Design the upright corner cover of a floor vehicle. It closes the gap between two skirts that meet at a right angle, and carries an emergency stop button with a green lamp below it.

Measure from the vertical line where the skirts' outer faces would meet, and from the sill (z = 0).
- Both skirts end 120 mm from that line; the cover continues their outer faces.
- The deck cap rests at z = 324.3 mm and will follow the cover's outline.
- Two cheek plates, parallel to the corner's diagonal, start 88 mm behind the line. Their outer faces are 163 mm apart, and they join the cover's rear edges.
- Button and lamp need 22.5 mm holes. The button's collar is 54 mm across and it stands 28 mm proud; the lamp is 42 mm across.
- Neither may project beyond the corner line.
- Knocks from shoes and carts; 20 a year.

A sharp corner offers no flat face for the button, so I cut the corner off at 45°. The cut starts 65 mm from the corner on each side. This gives a face 92 mm wide, about 83 mm of it flat between the bends, which seats the 54 mm collar.

The face lies 46 mm behind the corner line. The button stands 28 mm proud and so stays 18 mm inside it.

One laser-cut blank with two 45° bends makes the whole nose, with a 55 mm wing on each side to meet the skirts. It is S235, 4.76 mm thick, which folds at a 6 mm inside radius and resists knocks. It is welded in and painted with the frame.

The holes lie 275 and 210 mm above the sill. The 65 mm between them leaves 17 mm between collar and lamp.

The model, in build123d:

```python
"""Corner nose. x runs outward along the diagonal from the skirt's corner."""

from math import sqrt
from build123d import *

T5 = 4.76
OUTRIGGER = (76.2, 114.3, 6.35, 10)
BUTTON_HOLE = 22.5  # IEC 60947-5-1
HALF_L = 2450
DECK = 450
STEP = 240
FRAME_TOP = DECK - T5
STEP_TOP = STEP - T5
SILL_TOP = STEP_TOP - OUTRIGGER[1]
POST, POST_CHAMFER, STOP_Z, LAMP_Z = 120, 65, 396, 331


def outline(*corners):
    """A sketch through corners (x, y) or (x, y, radius)."""
    points = [c[:2] for c in corners]
    turning = sum(a[0] * b[1] - a[1] * b[0] for a, b in zip(points, points[1:] + points[:1]))
    with BuildSketch() as sketch:
        Polygon(*(points if turning > 0 else points[::-1]), align=None)
        for x, y, radius in (c for c in corners if len(c) == 3):
            fillet(sketch.vertices().sort_by_distance((x, y, 0))[0], radius)
    return sketch.sketch


def bent(path, left, right):
    """The path's corners with the radius of a left or a right turn."""
    turns = [(b[0] - a[0]) * (c[1] - b[1]) - (b[1] - a[1]) * (c[0] - b[0]) for a, b, c in zip(path, path[1:], path[2:])]
    return [path[0], *((*p, left if turn > 0 else right) for p, turn in zip(path[1:], turns)), path[-1]]


def folded(path, thickness, radius):
    """The section of a folded sheet that lies to the left of the path."""
    lefts = [Vector(a[1] - b[1], b[0] - a[0]).normalized() for a, b in zip(path, path[1:])]
    far = [tuple(Vector(p) + (m + n) * (thickness / (1 + m.dot(n))))[:2] for p, m, n in zip(path, lefts[:1] + lefts, lefts + lefts[-1:])]
    return outline(*bent(path, radius + thickness, radius), *bent(far, radius, radius + thickness)[::-1])


def on(frame, points):
    frame = frame.location if isinstance(frame, Plane) else frame
    return [frame * Pos(*p) for p in points]


def holes(plane, points, diameter, depth=None):
    """Holes into the face that lies in the plane, or right through."""
    with Locations(*on(plane, points)):
        Cylinder(diameter / 2, depth or 2 * HALF_L, align=(Align.CENTER, Align.CENTER, Align.MAX if depth else Align.CENTER), mode=Mode.SUBTRACT)


far, near = POST / sqrt(2), POST_CHAMFER / sqrt(2)
with BuildPart() as part:
    extrude(folded([(-far, -far), (-near, -near), (-near, near), (-far, far)], T5, 6), FRAME_TOP - SILL_TOP)
    holes(Plane.YZ, [(0, STOP_Z - SILL_TOP), (0, LAMP_Z - SILL_TOP)], BUTTON_HOLE)

result = part.part
```
